A hollow tower hides the hose between a vacuum dock and the wall. It needs a section that raises the tower's head by 50 mm, and sections must stack on each other. With z = 0 at the seat below, a ring stands up 14 mm into the section: 147.9 x 79.9 mm outside at its root and 147.6 x 79.6 at its tip, with front corners of about 9.4 mm radius. The section must offer the same ring at z = 50 to whatever stands on it. The tower is nominally 153 mm wide at the wall, 151.2 at the front and 85 deep. Inside, a 43 mm hose cuff and a thin lead pass through. The load is a head of under 0.3 kg and the odd knock, indoors and in plain view. Installers fit it without tools. 40,000 are needed a year.

This is a visible sleeve with almost no load, so it is moulded in ABS with a 2.4 mm wall. The outside drafts by 0.6 degrees, so the top of one section is about 0.5 mm a side smaller than the bottom of the next. A 0.9 mm chamfer on both outer edges turns that step into a groove that looks intended.

The lower end slips over the ring below with about 0.4 mm of play a side, and the section rests on its edge. At the top, a 2.2 mm shoulder turns inward and carries the next ring, which is 14 mm high and 1.9 mm thick. The inside stays open to about 144 x 76 mm, far more than the cuff needs. There are no clips: gravity and the 14 mm overlap hold the stack, and an installer can add or leave out a section.

The part in CadQuery (millimetres):

```python
"""Tower spacer."""

import math
import cadquery as cq

DRAFT = 0.6
WALL = 2.2
PLAY = 0.3
DOCK_L = 540.0
DOCK_FRONT_Y = -195.0
TOWER_W = 153.0
TOWER_FRONT_Y = 260.0
TOWER_BACK_Y = DOCK_FRONT_Y + DOCK_L
TOWER_R = 12.0
SPACER_H = 50.0
TONGUE_H = 14.0
TOWER_WALL = 2.4


def tan(a):
    return math.tan(math.radians(a))


def outline(corners, z=0.0, inset=0.0):
    """A wire round anticlockwise corners (x, y, radius), moved inward by inset."""
    points, rounds = [cq.Vector(x, y, z) for x, y, _ in corners], []
    for k, corner in enumerate(corners):
        a = (points[k] - points[k - 1]).normalized()
        b = (points[(k + 1) % len(points)] - points[k]).normalized()
        turn = math.atan2(a.cross(b).z, a.dot(b))
        tip = points[k] + cq.Vector(-a.y - b.y, a.x + b.x, 0) * (inset / (1 + a.dot(b)))
        r = max(corner[2] - inset, 0.3)
        run = r * math.tan(turn / 2)
        rounds.append((tip - a * run, tip + (b - a).normalized() * (r / math.cos(turn / 2) - r), tip + b * run))
    edges = []
    for (start, middle, end), following in zip(rounds, rounds[1:] + rounds[:1]):
        edges.append(cq.Edge.makeThreePointArc(start, middle, end))
        edges.append(cq.Edge.makeLine(end, following[0]))
    return cq.Wire.assembleEdges(edges)


def prism(corners, z0, z1, inset=0.0, draft=DRAFT):
    """A block on the corners at z0 that narrows toward z1; with a negative draft it widens."""
    wires = [outline(corners, z0, inset), outline(corners, z1, inset + abs(z1 - z0) * tan(draft))]
    return cq.Workplane(obj=cq.Solid.makeLoft(wires, True))


def tower_outline():
    w = TOWER_W / 2
    narrow = w - (TOWER_BACK_Y - TOWER_FRONT_Y) * tan(DRAFT)
    return [(-narrow, TOWER_FRONT_Y, TOWER_R), (narrow, TOWER_FRONT_Y, TOWER_R), (w, TOWER_BACK_Y, 4), (-w, TOWER_BACK_Y, 4)]


def tongue(z, root):
    """The ring that enters the next section of the tower."""
    return prism(tower_outline(), z + TONGUE_H, root, TOWER_WALL + PLAY, -DRAFT)


plan = tower_outline()
spacer = (
    prism(plan, 0, SPACER_H, -0.25)
    .faces("<Z or >Z")
    .edges()
    .chamfer(0.9)
    .union(tongue(SPACER_H, SPACER_H - 1))
    .cut(prism(plan, -1, SPACER_H - WALL, TOWER_WALL - 0.25))
    .cut(prism(plan, SPACER_H + TONGUE_H + 1, SPACER_H - 5, TOWER_WALL + PLAY + 1.9, -DRAFT))
)

result = spacer
```
